- Leads a braided cable harness, 14 mm thick, up through the slewing axis of a welding robot. The tube stands still; the turret above turns ±170° at up to 220°/s.
- Datum: underside of the fixed deck, on the axis, upward positive.
- Deck: 18 mm thick, 45 mm hole, three M4 threads on a 57 mm circle, reached from below.
- Reducer above the deck: 48 mm bore, full of grease. Its lower 58 mm stands still; a sleeve above that spins at about 1,200 rpm.
- Lip seal 45 × 62 × 8, turning with the turret, from 105 to 113 mm. It is lowered over the tube's upper end or the tube is pushed up into it.
- Turret floor: 117 mm up, with a 50 mm hole. The harness leaves above it.
- Grease must reach neither the harness nor the room below.
- 400 a year.

The outside of this tube is a seal track, so I turn it from C45 steel. Turning leaves a fine spiral, which can carry grease past the lip, so the track is then plunge-ground from 104 to 114 mm, to Ra 0.2 to 0.8 µm. At 220°/s the lip rubs at only π × 45 × 36.7 / 60 ≈ 86 mm/s.

It is 45 mm outside and 36 mm inside, which leaves 1.5 mm to the reducer's bore and its spinning sleeve, and ample room for the harness to twist. A 68 mm flange, 4 mm thick, takes the three M4 screws from below. An O-ring groove halfway through the deck closes the lower leak path, and the lip seal closes the upper one.

The tube ends 120 mm above the deck's underside, 3 mm over the turret floor. Its last 4 mm taper by 3.6 mm in diameter, so that the seal's lip climbs on without folding. This cone starts at 116 mm, clear of the seal's running place.

Both mouths are flared inside, the lower one from 45 to 36 mm, so that the braid doesn't rub on an edge as it twists.

The part in CadQuery (millimetres):

```python
"""Guide tube."""

import cadquery as cq

EDGE_BREAK = 0.3  # chamfers on turned edges
PLAY = 0.04  # taken off a spigot or shaft that slips into its seat
SEAL_CONE, SEAL_CONE_LENGTH = 3.6, 4  # a shaft that enters a seal against its lip ends so much thinner, over that length (DIN 3760)
SQUEEZE, GROOVE_ROOM = 0.2, 4 / 3  # share of its thickness that a seal is pressed by; width of an O-ring's groove in cords
CLEAR = {4: 4.5}
TUBE_OUTSIDE, TUBE_BORE, TUBE_FLANGE, TUBE_CIRCLE, TUBE_LENGTH, TUBE_LIP = 45, 36, 68, 57, 124, 4
RING_CORD, RING_LEVEL = 1.5, 9

TUBE_TOP = TUBE_LENGTH - TUBE_LIP
spigot = TUBE_OUTSIDE - PLAY

# (diameter, z) corners, edges broken
profile = [
    (TUBE_FLANGE - 2 * EDGE_BREAK, -TUBE_LIP),
    (TUBE_FLANGE, -TUBE_LIP + EDGE_BREAK),
    (TUBE_FLANGE, -EDGE_BREAK),
    (TUBE_FLANGE - 2 * EDGE_BREAK, 0),
    (spigot, 0),
    (spigot, TUBE_TOP - SEAL_CONE_LENGTH),
    (spigot - SEAL_CONE, TUBE_TOP),
    (TUBE_BORE + 3, TUBE_TOP),
    (TUBE_BORE, TUBE_TOP - 5),
    (TUBE_BORE, 2),
    (TUBE_BORE + 9, -TUBE_LIP),
]
body = (
    cq.Workplane("XZ")
    .polyline([(d / 2, z) for d, z in profile])
    .close()
    .revolve(360, (0, 0), (0, 1))
)

# O-ring groove
groove_diameter = TUBE_OUTSIDE - 2 * (1 - SQUEEZE) * RING_CORD
groove_width = GROOVE_ROOM * RING_CORD
groove = (
    cq.Workplane("XY", origin=(0, 0, RING_LEVEL - groove_width / 2))
    .circle(groove_diameter / 2 + 3)
    .circle(groove_diameter / 2)
    .extrude(groove_width)
)

# screw holes
screw_holes = (
    cq.Workplane("XY", origin=(0, 0, -TUBE_LIP))
    .polarArray(TUBE_CIRCLE / 2, 0, 360, 3)
    .circle(CLEAR[4] / 2)
    .extrude(TUBE_LIP + 1)
)

result = body.cut(groove).cut(screw_holes)
```
